Inside a robot's cast forearm, a hollow 45 mm drive shaft needs its rear bearing held in line, and the gears' grease behind must be kept from the front of the tube; 25 a year. The tube offers a round seat of 226 mm diameter and 4 mm depth with an opening of 188 mm, and four M6 threads on a 208 mm circle. The sealed bearing measures 45 x 68 x 12 mm, its rear face must lie 16 mm behind the seat's floor, where the gear's spacer begins, and the gear loads it with about 300 N at 440 rpm.

Everything here is round and the load is small, so this is a turned disc of aluminium 6061-T6: light, quick to cut and free of rust in grease.

It is 16 mm thick, which puts the bearing flush with the rear face, as the gear's spacer needs. The outside is 225.8 mm, 0.2 mm under the seat, so it drops in easily and is still centred. The shaft's front support tolerates that play over its length.

The bearing's seat is 68 mm wide and 12 mm deep. The 62 mm bore in front leaves a shoulder 3 mm wide and 4 mm thick for the outer ring. Two M5 threads on a 78 mm circle take screws whose washers lap over the ring and keep it from creeping back.

Apart from the screw holes, the disc is solid. The sealed bearing shuts the bore, but the two M5 threads lead through to the front. The four M6 holes end blind in the tube, but oil from the grease creeps out of them between bare metal faces. So all six screws are set in thread-locker, and the disc goes onto the seat's floor with a thin film of sealant, right round each M6 hole. The bearing's seat and the outside are turned in one clamping, from the rear, so they run true to each other; only the front face and its chamfers are cut from the other side.

The model, in OpenSCAD:

```openscad
// Bulkhead.

$fn = 96;

M5 = 5;
M6_CLEARANCE = 6.6;
LEAD = 0.5;  // lead-in chamfers
PILOT_PLAY = 0.2;
HOUSING_FIT = 0.002;
BEARING_61909 = [45, 68, 12];  // bore, outer diameter, width
BULKHEAD_D = 226;
BULKHEAD_T = 16;
BULKHEAD_BOLTS = [4, 208, 45];  // count, circle, start
RETAINER_BOLTS = [2, BEARING_61909[1] + 10, 90];
BORE_D = 62;
eps = 1;

module turned() {
    r = (BULKHEAD_D - PILOT_PLAY) / 2;
    bore = BORE_D / 2;
    seat = (BEARING_61909[1] - HOUSING_FIT) / 2;
    shoulder = BULKHEAD_T - BEARING_61909[2];

    rotate_extrude($fn = 360)
        polygon([
            [r - LEAD, 0],
            [r, LEAD],
            [r, BULKHEAD_T - LEAD],
            [r - LEAD, BULKHEAD_T],
            [seat + LEAD, BULKHEAD_T],
            [seat, BULKHEAD_T - LEAD],
            [seat, shoulder],
            [bore + LEAD, shoulder],
            [bore, shoulder - LEAD],
            [bore, LEAD],
            [bore + LEAD, 0]
        ]);
}

// Through holes on a bolt circle.
module drilled(bolts, d) {
    for (k = [0 : bolts[0] - 1])
        rotate([0, 0, bolts[2] + 360 * k / bolts[0]])
            translate([bolts[1] / 2, 0, -eps])
                cylinder(d = d, h = BULKHEAD_T + 2 * eps);
}

module bulkhead() {
    difference() {
        turned();
        // screws
        drilled(BULKHEAD_BOLTS, M6_CLEARANCE);
        // For two washers that lap over a bearing's outer ring.
        drilled(RETAINER_BOLTS, M5);
    }
}

bulkhead();
```
